First gear of a toy's tail drive, on the motor's shaft. 50,000 a year.

- Shaft: 1 mm, knurled at its end, which stands 9 mm from the motor's face.
- It drives a moulded wheel of 42 teeth: module 0.4, 20° pressure angle, profile shift -0.4, tip diameter 17.5 mm, teeth thinned by 0.04 mm for backlash. The axes are 10.2 mm apart. The wheel's teeth lie 6.6 to 8.4 mm from the motor's face and float 0.15 mm each way.
- Reduction: 4.67 to 1.
- 10,000 rpm in use, 13,000 idle; 1.5 mN m at stall.
- A cover lies 9.7 mm from the motor's face.
- Light grease, indoor use, quiet running.

42 / 4.67 gives 9 teeth. So few would be deeply undercut, so the profile is shifted by +0.4, which matches the wheel's -0.4 and keeps the centres at 10.2 mm. The tooth gaps are 0.04 mm deeper than standard, because the wheel's tips are long; 0.04 mm of clearance remains there.

Acetal suits fast, lightly greased teeth, and moulding makes them in one shot. At stall a tooth carries at most 1.5 / 2.36 mm = 0.64 N at its tip, 0.94 mm above a root 0.62 mm thick, or 6 x 0.64 x 0.94 / (1.8 x 0.62²) = 5 MPa in bending, so strength doesn't set the size.

The pinion is 2.6 mm long and sits flush with the shaft's end, from 6.4 to 9.0 mm. It therefore covers the 1.8 mm wheel over all its float.

The bore is 0.99 mm, so the knurl bites. About 0.9 mm of plastic is left between bore and tooth root. The bore goes right through and has a small chamfer, and a flat anvil sets the depth when the pinion is pressed on.

CAD program (CadQuery, mm):

```python
"""Motor pinion. z = 0 is its chamfered end, toward the motor and 6.4 mm from the motor's face."""

import math
import cadquery as cq

MODULE = 0.4
PINION_TEETH = 9
SHIFT = 0.4
DEEP_ROOT = 0.04
PINION_T = 2.6
KNURL_BORE = 0.99
MOTOR_SHAFT = 1


def polar(radius, angle):
    return radius * math.cos(math.radians(angle)), radius * math.sin(math.radians(angle))


def teeth(count, shift, deeper=0):
    """An involute spur gear of 20 degrees, with a tooth on +x."""
    pitch, pressure = MODULE * count / 2, math.radians(20)
    base, tip, root = pitch * math.cos(pressure), pitch + MODULE * (1 + shift), pitch - MODULE * (1.25 - shift) - deeper
    involute = lambda a: math.tan(a) - a
    thick = MODULE * (math.pi / 2 + 2 * shift * math.tan(pressure))
    half = lambda r: math.degrees(thick / (2 * pitch) + involute(pressure) - involute(math.acos(min(base / r, 1))))
    middle = (base + tip) / 2
    gear = cq.Workplane("XY").moveTo(*polar(root, -half(base)))
    for k in range(count):
        at = 360 * k / count
        if k:
            gear = gear.lineTo(*polar(root, at - half(base)))
        gear = (
            gear.lineTo(*polar(base, at - half(base)))
            .threePointArc(polar(middle, at - half(middle)), polar(tip, at - half(tip)))
            .lineTo(*polar(tip, at + half(tip)))
            .threePointArc(polar(middle, at + half(middle)), polar(base, at + half(base)))
            .lineTo(*polar(root, at + half(base)))
        )
    return gear.close()


pinion = (
    teeth(PINION_TEETH, SHIFT, deeper=DEEP_ROOT)
    .extrude(PINION_T)
    .faces(">Z")
    .workplane()
    .hole(KNURL_BORE * MOTOR_SHAFT)
    .faces("<Z")
    .edges(cq.selectors.NearestToPointSelector((0, 0, 0)))
    .chamfer(0.15)
)

result = pinion
```
